- Datum: the outer face of a crank plate on a mower's deck lift.
- An M8 bolt with a plain shank passes through the crank, an actuator's eye and a second plate further out.
- The eye is 18 mm wide. Its centre line must run 28 mm from the datum, with about 1 mm free on each side.
- Job: keep the eye from sliding along the bolt toward the crank.
- Load: light side pushes only, since the bolt carries the actuator's force. The eye swings slowly against the part.
- It is put in place while the bolt is pushed through.
- Environment: wet grass, dust, snow.
- Needed: 1,200 a year.

The eye's near side lies 28 - 9 = 19 mm from the crank. A plain ring 18 mm long fills that room and leaves the 1 mm asked for.

The bore is 8.4 mm, so the ring slips over the M8 shank during assembly. The outside is 14 mm, which gives a 2.8 mm wall: enough face for the eye to rub on, and easy to hold with the fingers.

Strength decides nothing here, so I pick the steel for cutting. 11SMnPb30 bar is turned, drilled and parted off quickly with short chips. The ring is tumbled to take off its burrs, then zinc plated against rust.

The model, in CadQuery:

```python
"""Push spacer."""

import cadquery as cq

LINK_T = 6  # thickness of the crank plate
RAIL_X = 323
CRANK_X = 292
FORK_GAP = 20
PUSH_SPACER_D, PUSH_SPACER_BORE = 14, 8.4
PUSH_SPACER_L = RAIL_X - FORK_GAP / 2 - CRANK_X - LINK_T / 2

spacer = (
    cq.Workplane("XY")
    .circle(PUSH_SPACER_D / 2)
    .circle(PUSH_SPACER_BORE / 2)
    .extrude(PUSH_SPACER_L)
)

result = spacer
```
